Please design the base of a bench book press, 1,000 a year. The book lies on its flat top, which is the datum, and a 225 x 280 mm platen comes down on it. Two lugs on the platen reach x = ±121 mm, 28 mm wide.

An arched frame stands on the same plane. Its feet cover x = 124 to 168 mm on each side and y = ±27 mm. An M14 stud hangs from each foot at x = ±140 mm and ends 38 mm below the datum. It takes a 28 mm washer 2.5 mm thick and a nut 21 mm across flats and 12.8 mm high. The frame must be free to shift about 0.5 mm for centring.

Worst load: 20 kN down in the middle, 10 kN up at each stud. Owners fix the press to a wooden bench with 6 mm wood screws. One person carries it. Keep within 450 x 400 mm and 100 mm high. The style is ornate, about 1900.

A solid block 55 mm high under this platen would weigh 27 kg, so the base is a hollow grey iron sand casting, cast bed down with a core for the underside. The bed is 241 x 283 mm, with ears 357 mm across for the feet.

The load bends it between the studs: 20 kN x 280 mm / 4 = 1,400 N m. An 8 mm deck, two 8 mm main ribs and the skirt give roughly 20,000 mm³, so about 70 MPa, which grey iron bears. Thinner 5 mm ribs stiffen the deck between and beyond them.

The ears are 17 mm thick at the studs. Washer and nut then end 32.3 mm below the bed, within the stud's 38. The 15.5 mm holes let the frame shift 0.75 mm, and 34 mm seats take the washers.

Four lugs in the inside corners have 6.6 mm holes for the bench screws. The two rows of beads sit where they draw straight out of the sand. Rim, bed and nut seats are milled.

The part in CadQuery (millimetres):

```python
"""Base, from the bench up: z = 0 is the underside of the rim, and the bed, which is the datum, lies at z = 55."""

from math import atan2, degrees, radians, tan
import cadquery as cq

DRAFT = 2
SLOPE = tan(radians(DRAFT))
EDGE_BREAK = 1
STOCK = 3  # cast on where a face is machined
BED_W, BED_L, BED_Z, BED_R, NOOK_R = 241, 283, 55, 4, 19
EARS_W, EAR_L, FOOT_OUT = 357, 63, 16
MOULDING = [(15.5, 11), (14.5, 12), (13, 12), (8.5, 18), (6, 46), (3.5, 46), (1.5, 51.5), (0.2, 52)]
BEAD_ROWS, BEAD_PITCH = [(9.3, 11.7, 5), (1, 45.7, 4.8)], 11  # distance out, height, radius
LUG_X, LUG_Y, LUG_R, LUG_H, BENCH_HOLE = 146, 57, 9, 10, 6.6  # for bench screws of 6
DECK, RIM_W, RECESS_SLOPE, POCKET_OUT, POCKET_R, POCKET_BLEND = 8, 7, 30, 1, 12, 5  # the hollow underside
MAIN_RIB, RIB, RIB_Z, CROSS_RIB_X, END_RIB_X = 8, 5, 9, 85, 40  # the main ribs run from ear to ear
LEG_X = 140
STUD_HOLE = 15.5
SEAT_D, SEAT_Z = 34, 38  # bosses for the stud nuts


def base_outline(out, z):
    """The bed with its ears, grown by out, at height z."""
    sketch = (
        cq.Sketch()
        .rect(BED_W + 2 * out, BED_L + 2 * out)
        .rect(EARS_W + 2 * out, EAR_L + 2 * out)
        .clean()
        .vertices("not(<X or >X or <Y or >Y)")
        .fillet(NOOK_R - out)
        .reset()
        .vertices("<X or >X or <Y or >Y")
        .fillet(BED_R + out)
        .reset()
    )
    return cq.Workplane("XY", origin=(0, 0, z)).placeSketch(sketch)


def bead_row(out, z, r):
    """Beads at even steps round the base."""
    bed_x, bed_y = BED_W / 2 + out, BED_L / 2 + out
    ear_x, ear_y = EARS_W / 2 + out, EAR_L / 2 + out
    corner, nook = BED_R + out, NOOK_R - out
    quarter = (
        cq.Workplane("XY", origin=(0, 0, z))
        .moveTo(ear_x, 0)
        .lineTo(ear_x, ear_y - corner)
        .tangentArcPoint((-corner, corner))
        .lineTo(bed_x + nook, ear_y)
        .tangentArcPoint((-nook, nook))
        .lineTo(bed_x, bed_y - corner)
        .tangentArcPoint((-corner, corner))
        .lineTo(0, bed_y)
        .wire()
        .val()
    )
    count = round(quarter.Length() / BEAD_PITCH)
    steps = [(k + 0.5) / count for k in range(count)]
    bead = cq.Solid.makeSphere(r, cq.Vector(0, 0, 0), cq.Vector(0, 0, 1), -90, 90, 360)
    beads = [
        bead.moved(cq.Plane(quarter.positionAt(t), xDir=(0, 0, -1), normal=quarter.tangentAt(t)).location)
        for t in steps
    ]
    beads += [b.mirror("YZ") for b in beads]
    return beads + [b.mirror("XZ") for b in beads]


def base_hollow():
    """The room under the bed: a shallow recess inside the rim, and pockets between the ribs."""
    room_w, room_l, room_ears, room_ear = (size + 2 * POCKET_OUT for size in (BED_W, BED_L, EARS_W, EAR_L))
    plan = (
        cq.Sketch()
        .rect(room_w, room_l)
        .rect(room_ears, room_ear)
        .rarray(0, room_ear + MAIN_RIB, 1, 2)
        .rect(room_w, MAIN_RIB, mode="s")
        .reset()
        .rarray(CROSS_RIB_X, 0, 3, 1)
        .rect(RIB, room_ear, mode="s")
        .reset()
        .rarray(2 * END_RIB_X, (room_l + room_ear) / 2, 2, 2)
        .rect(RIB, (room_l - room_ear) / 2, mode="s")
        .reset()
        .clean()
        .vertices()
        .fillet(POCKET_R)
        .reset()
    )
    boss = cq.Solid.makeCone(SEAT_D / 2, SEAT_D / 2 + 2, BED_Z - SEAT_Z)
    bosses = (
        cq.Workplane("XY", origin=(0, 0, SEAT_Z - STOCK))
        .rarray(2 * LEG_X, 1, 2, 1)
        .eachpoint(lambda loc: boss.moved(loc))
    )
    pockets = (
        cq.Workplane("XY", origin=(0, 0, RIB_Z))
        .placeSketch(plan)
        .extrude(BED_Z - DECK - RIB_Z, taper=DRAFT)
        .cut(bosses)
        .faces(">Z")
        .edges()
        .fillet(POCKET_BLEND)
    )
    recess = base_outline(FOOT_OUT - RIM_W, -STOCK).extrude(RIB_Z + STOCK, taper=RECESS_SLOPE)
    return pockets.union(recess)


as_cast = False

steps = [(FOOT_OUT + STOCK * SLOPE, -STOCK), *MOULDING, (-STOCK * SLOPE, BED_Z + STOCK)]
part = cq.Workplane("XY")
for (out0, z0), (out1, z1) in zip(steps, steps[1:]):
    if z1 > z0:
        part = part.union(
            base_outline(out0, z0).extrude(z1 - z0, taper=degrees(atan2(out0 - out1, z1 - z0)))
        )

lugs = cq.Sketch().rect(2 * (LUG_X + LUG_R), 2 * (LUG_Y + LUG_R)).vertices().fillet(LUG_R).reset()
part = part.union(
    cq.Workplane("XY", origin=(0, 0, -STOCK)).placeSketch(lugs).extrude(LUG_H + STOCK, taper=DRAFT)
)

if not as_cast:
    part = part.intersect(
        cq.Workplane("XY").box(2 * EARS_W, 2 * BED_L, BED_Z, centered=(True, True, False))
    )
    part = part.faces("<Z or >Z").edges().chamfer(EDGE_BREAK)
    legs = cq.Workplane("XY").rarray(2 * LEG_X, 1, 2, 1)
    part = part.cut(legs.circle(SEAT_D / 2 + 5).extrude(SEAT_Z))
    part = part.cut(
        cq.Workplane("XY").rarray(2 * LEG_X, 1, 2, 1).circle(STUD_HOLE / 2).extrude(BED_Z)
    )
    part = part.cut(
        cq.Workplane("XY").rarray(2 * LUG_X, 2 * LUG_Y, 2, 2).circle(BENCH_HOLE / 2).extrude(BED_Z)
    )

beads = [b for row in BEAD_ROWS for b in bead_row(*row)]
part = part.union(cq.Workplane("XY").newObject(beads))
part = part.cut(base_hollow())

result = part
```
